On top of a rover's cross member, 38.1 mm wide, stand the two supports of its gripper arm, 57 mm apart inside. Their feet, 24 x 15 x 3 mm, point toward each other and are already screwed down from below, with screw tips 0.2 mm proud at ±6.9 mm lengthways and ±26 mm across. We want a block that keeps the feet apart and covers them. From the centre, the member offers M3 bolt holes at ±13.5 mm both ways, and each foot has an M3 thread 22.5 mm out. The lowered arm, 32 mm wide, comes down to a sloping line: 2.2 mm above the member at its front edge, 7.5 mm above it 5 mm further back, and 8.1 mm at the front bolts. Quantity: 20 a year.

The block is 38 x 54 x 7 mm and fits between the uprights with 1.5 mm on each side. Two pockets underneath, 3 mm deep and 0.3 mm wider all round than the feet, let it sit on the cross member while the feet stay clamped metal to metal. Small blind holes, 0.8 mm deeper, clear the screw tips.

Four bolts go to the cross member and two into the feet.

The lowered arm shapes the front. A 7 mm block would foul it, so the front edge is bevelled over 33 mm of width, 5 mm back and 5.5 mm down. A button head on the top face would stand 8.65 mm above the member, where the arm passes at 8.1, so the two front bolts are sunk by 3 mm.

The arm's load goes through the metal feet, so printed PETG is enough. It is printed on its top face, with supports only in the two sunk holes.

The part in build123d (millimetres):

```python
"""Arm base. Spaces the feet of both supports, and covers them."""

from math import cos, pi
from build123d import *

M3_CLEAR = 3.4
PRINT_GAP = 0.3
HOLE_PITCH = 19.05
RING_R = 9.78  # the 0.770 inch hub pattern
RING_D = RING_R * cos(pi / 4)
OUTER_D = HOLE_PITCH * cos(pi / 4)  # the 1.5 inch hub pattern
BASE_L, BASE_W, BASE_T, BASE_SCREW_Y = 38, 54, 7, 22.5
BASE_BEVEL, BASE_SINK = (5, 5.5, 33), 3  # back, down, width: the front edge makes way for the lowered arm
SUPPORT_W = 24
SUPPORT_T = 3
SUPPORT_Y = 31.5
SUPPORT_FOOT = 15
SUPPORT_SCREWS = (RING_D, HOLE_PITCH + RING_D)  # up through the cross member into each foot


def corners(x, y):
    return [(a * x, b * y) for a in (-1, 1) for b in (-1, 1)]


UP = (Align.CENTER, Align.CENTER, Align.MIN)


def at(x, y, z, way=(0, 0, 1), x_dir=None):
    """A place whose z axis points along way."""
    return Location(Plane((x, y, z), x_dir or ((0, 1, 0) if abs(way[0]) > 0.9 else (1, 0, 0)), way))


def bore(places, d, depth=None):
    """Cuts round holes down the z axis of each place: through all, or to a depth."""
    with Locations(*places):
        Hole(d / 2, depth)


back, down, wide = BASE_BEVEL
with BuildPart() as p:
    with BuildSketch():
        RectangleRounded(BASE_L, BASE_W, 4)
    extrude(amount=BASE_T)
    with Locations(*[(0, s * SUPPORT_Y) for s in (-1, 1)]):
        Box(SUPPORT_W + 2 * PRINT_GAP, 2 * (SUPPORT_FOOT + PRINT_GAP), SUPPORT_T, align=UP, mode=Mode.SUBTRACT)
    bore([at(x, y, 0, (0, 0, -1)) for x, y in corners(*SUPPORT_SCREWS)], 4, SUPPORT_T + 0.8)  # room for the screws' tips
    bore(corners(OUTER_D, OUTER_D) + [(0, -BASE_SCREW_Y), (0, BASE_SCREW_Y)], M3_CLEAR)
    bore([(-OUTER_D, s * OUTER_D, BASE_T) for s in (-1, 1)], 6.2, BASE_SINK)
    with BuildSketch(Plane.XZ):
        Polygon((-BASE_L / 2, BASE_T - down), (back - BASE_L / 2, BASE_T), (-BASE_L / 2, BASE_T), align=None)
    extrude(amount=wide / 2, both=True, mode=Mode.SUBTRACT)

result = p.part
```
